- Drives a rubber track belt by its steel inserts, in mud and grit.
- Datum: the wheel's axis.
- Belt: pitch 72 mm, measured 160.4 mm from the axis. The inserts bed in round seats of 26 mm radius, centred 168.5 mm out. The belt's windows are 26 mm wide, and its tread ends 185 mm out.
- Hub: a 99.7 mm spigot and eight M12 screws on a 140 mm circle.
- A spacer of 88 mm radius clamps it on each side. Separate discs carry the belt's weight.
- Torque: 1,350 Nm rated, 2,000 Nm peak, both ways.
- Needed: 200 a year.

A pitch of 72 mm at a radius of 160.4 mm makes 14 teeth. They rub on steel inserts in grit, so I want a hard plate right through: 450 HB wear steel, laser-cut to its final shape. Such plate is slow to machine, so every hole is a plain one.

At 20 mm thick the wheel has 3 mm of play on each side in the belt's windows. The peak pull is 2,000 / 0.1604 = 12.5 kN. If one tooth takes it all, its narrowest section of 23 × 20 mm sees 27 MPa in shear. The tips end at 172 mm, inside the tread, and their corners are rounded to 5 mm so that the inserts slide in.

The 100 mm bore centres on the spigot. Twelve 36 mm windows save 1.9 kg. They start 3 mm outside the spacers and leave at least 15 mm of steel under the seats.

The part in FreeCAD (millimetres):

```python
"""Sprocket."""

import FreeCAD as App
import Part
from FreeCAD import Vector
import math

CLEAR = {3: 3.4, 4: 4.5, 5: 5.5, 6: 7, 8: 9, 10: 11, 12: 13.5, 16: 17.5}
TEETH = 14
HUB_SPIGOT_D = 100
HUB_PCD = 140
THICKNESS = 20
TIP_R = 172
SEAT_PITCH_R = 168.5
SEAT_R = 26
TIP_FILLET = 5


def polar(r, angle):
    return Vector(r * math.cos(math.radians(angle)), r * math.sin(math.radians(angle)), 0)


def circle_of(d, count, start=0):
    return [polar(d / 2, start + 360 * k / count) for k in range(count)]


def holes(d, points=(Vector(0, 0, 0),)):
    return [Part.makeCylinder(d / 2, THICKNESS, p) for p in points]


WHEEL_WINDOWS = 36, circle_of(218, 12)


def hub_holes():
    return holes(HUB_SPIGOT_D) + holes(CLEAR[12], circle_of(HUB_PCD, 8, 22.5))


# angle at the wheel's centre between a seat and the centre of its tip fillet
fillet_r = TIP_R - TIP_FILLET
fillet_angle = math.degrees(math.acos(
    (fillet_r**2 + SEAT_PITCH_R**2 - (SEAT_R + TIP_FILLET)**2) / (2 * fillet_r * SEAT_PITCH_R)))


def tip_fillet(seat_angle, side):
    """Seat end, middle and tip end of the fillet on one side of a seat."""
    seat = polar(SEAT_PITCH_R, seat_angle)
    centre = polar(fillet_r, seat_angle + side * fillet_angle)
    start = seat + (centre - seat) * (SEAT_R / (SEAT_R + TIP_FILLET))
    end = polar(TIP_R, seat_angle + side * fillet_angle)
    middle = (start - centre) + (end - centre)
    middle.normalize()
    return start, centre + middle * TIP_FILLET, end


def rim():
    pitch = 360 / TEETH
    edges = []
    for k in range(TEETH):
        angle = 90 + k * pitch
        seat_1, mid_1, tip_1 = tip_fillet(angle, -1)
        seat_2, mid_2, tip_2 = tip_fillet(angle, 1)
        next_tip = polar(TIP_R, angle + pitch - fillet_angle)
        edges += [
            Part.Arc(tip_1, mid_1, seat_1).toShape(),
            # seats of the belt's steel inserts
            Part.Arc(seat_1, polar(SEAT_PITCH_R - SEAT_R, angle), seat_2).toShape(),
            Part.Arc(seat_2, mid_2, tip_2).toShape(),
            Part.Arc(tip_2, polar(TIP_R, angle + pitch / 2), next_tip).toShape(),
        ]
    return Part.Face(Part.Wire(edges))


sprocket = rim().extrude(Vector(0, 0, THICKNESS))
sprocket = sprocket.cut(hub_holes() + holes(*WHEEL_WINDOWS))

result = sprocket
Part.show(result)
```
